- Two batteries stand side by side in a mobile robot that climbs stairs and may roll over. A metal strap passes over both. This part fills the gap between strap and batteries and keeps them from lifting or rattling.
- Battery tops: together 154 mm along the strap, flat under it, 5.9 kg each. Their heights vary a little.
- Strap: 2 mm aluminium sheet, 40 mm wide, 158 mm between its upright legs, which are 163 mm tall, with 2 mm inside bends. Its underside is 4 mm above the batteries once screwed down, before the pad pushes it up.
- Load: hold both batteries at twice their weight, about 230 N.
- Dry, closed hull; must not soak up spilt acid or water.
- It must come off with the strap when the batteries are changed.
- 100 a year.

The strap's feet are fixed but the batteries' height isn't, so the piece has to be springy. Closed-cell EPDM foam 6 mm thick is squeezed by a third when the strap goes down, as long as the strap stays straight. That leaves travel both ways for tall and short batteries, and closed cells take up no liquid.

The pad is 150 × 40 mm, which gives 6,000 mm². To hold 230 N the foam must push back with 38 kPa.

Under a 2 mm strap it can't. Under 230 N such a strap would bow up about 3 mm in the middle, more than the pad's 2 mm of squeeze. With a foam that gives 38 kPa at a third, strap and pad would settle at about 130 N, little more than the batteries' own weight. So the strap's designer is asked for 4 mm sheet, with the strap's underside and the 158 mm between its legs unchanged and its foot screws 2 mm longer. Its inside bends grow to 4 mm and then begin right at the pad's ends. The foam is a firmer grade, which gives 60 kPa at a third. The strap then bows about 0.5 mm and the pad pushes with about 300 N, which leaves some 70 N for short batteries and for foam that slackens with age. The pad holds its load only under this thicker strap.

Its width is the strap's. Its length stops 2 mm short of the batteries' outer edges, which also keeps it off the strap's bends, where it would lift. Corners of 2 mm radius are less apt to peel. It is cut from sheet and glued to the strap, so both lift away together.

The model, in CadQuery:

```python
"""Battery pad."""

import cadquery as cq

PAD_T = 6  # closed-cell EPDM foam that gives 60 kPa when squeezed by a third
BATTERY = (77, 181, 167)
STRAP_W = 40

cushion = (
    cq.Workplane("XY")
    .rect(2 * (BATTERY[0] - 2), STRAP_W)
    .extrude(PAD_T)
    .edges("|Z")
    .fillet(2)
)

result = cushion
```
